A lantern's carrying bail hangs from two of these, one on each side of the frame. Radii are from the lantern's axis, heights from the centre line of the frame's top ring.

- Top ring: 3.8 mm wire at radius 64; the part joins it from below.
- Frame loop: 3.8 mm wire crossing over the part at radius 71.3, height -4.8. The loop's legs leave 11 mm between them.
- Bail: 3.4 mm wire in the radial plane. Its end loop hangs from this part at radius 87, about 27 mm up, and turns there. Raised, it also slides 44 mm straight down and must be guided sideways within 1 mm each way.
- The lid's rim, radius 73.6 at height 0, lifts past on the inside.
- Load: 23 N upward, all on one side at worst, and 2 N inward.
- Outdoors, in rain.
- Needed: 100,000 a year.

The bail must turn, hang and slide in the same place, which suits a slot with a closed top. A hairpin of 3.4 mm mild steel wire (S235) makes one in a single run through the wire former.

Its two legs stand 8.8 mm apart between centres at the top, leaving a 5.4 mm slot for the 3.4 mm bail: 1 mm of play each way. Lower down the slot narrows to 3.8 mm. It stays open between the tails, so the bail can slide on below them.

The legs lean outward as they rise. That puts the top at radius 87 and keeps the wire about 1 mm clear of the lid's rim. At the foot the tails turn inward, pass under the frame's loop, and slope up at 35° to touch the ring. Both crossings are resistance welded, then tinned with the frame.

At the loop the wires see (23 × 15.7 + 2 × 36) / (2 × 3.86) = 56 MPa, far below yield.

The part in CadQuery (millimetres):

```python
"""Ear. Z is the height above the floor the lantern stands on: the top ring's centre line, the brief's zero, is at TOP_Z. The lantern's axis is at X = Y = 0."""

from math import cos, radians, sin, sqrt, tan
import cadquery as cq

WIRE = 3.8
BAIL_WIRE = 3.4
TOP_R = 64
TOP_Z = 161.4
EAR_Z, TOUCH = 153, (WIRE + BAIL_WIRE) / 2
LOOP_Y = 7.4
EAR_R, EAR_TOP, EAR_BEND, TAIL_Y, TAIL = 87, 190.5, 4.4, LOOP_Y - WIRE, radians(35)
TAIL_R, TAIL_Z = sqrt(TOP_R ** 2 - TAIL_Y ** 2) - TOUCH * sin(TAIL), TOP_Z - TOUCH * cos(TAIL)
EAR_HALF = [(TAIL_R - cos(TAIL), TAIL_Y, TAIL_Z + sin(TAIL)), (TAIL_R + (TAIL_Z - EAR_Z) / tan(TAIL), TAIL_Y, EAR_Z, 5),
            (74.3, TAIL_Y, EAR_Z, 3.5), (78.3, EAR_BEND, 170, 20), (EAR_R, EAR_BEND, EAR_TOP, EAR_BEND)]
EAR = EAR_HALF + [(x, -y, *rest) for x, y, *rest in EAR_HALF[::-1]]


def path(corners):
    """Straights through the corners, joined by arcs."""
    points = [cq.Vector(*c[:3]) for c in corners]
    edges = []
    at = points[0]
    for a, b, c, (*_, radius) in zip(points, points[1:], points[2:], corners[1:]):
        into, out = (b - a).normalized(), (c - b).normalized()
        reach = radius * tan(into.getAngle(out) / 2)
        start, end = b - into * reach, b + out * reach
        assert (start - at).dot(into) > -1e-4, f"no room for the bend at {b}"
        if (start - at).Length > 1e-4:
            edges.append(cq.Edge.makeLine(at, start))
            at = start
        edges.append(cq.Edge.makeTangentArc(at, into, end))
        at = end
    edges.append(cq.Edge.makeLine(at, points[-1]))
    return cq.Wire.assembleEdges(edges)


corners = EAR
d = BAIL_WIRE

line = path(corners)
start, towards = cq.Vector(*corners[0][:3]), cq.Vector(*corners[1][:3])
result = (
    cq.Workplane(cq.Plane(origin=start, normal=towards - start))
    .circle(d / 2)
    .sweep(line, transition="transformed")
)
```
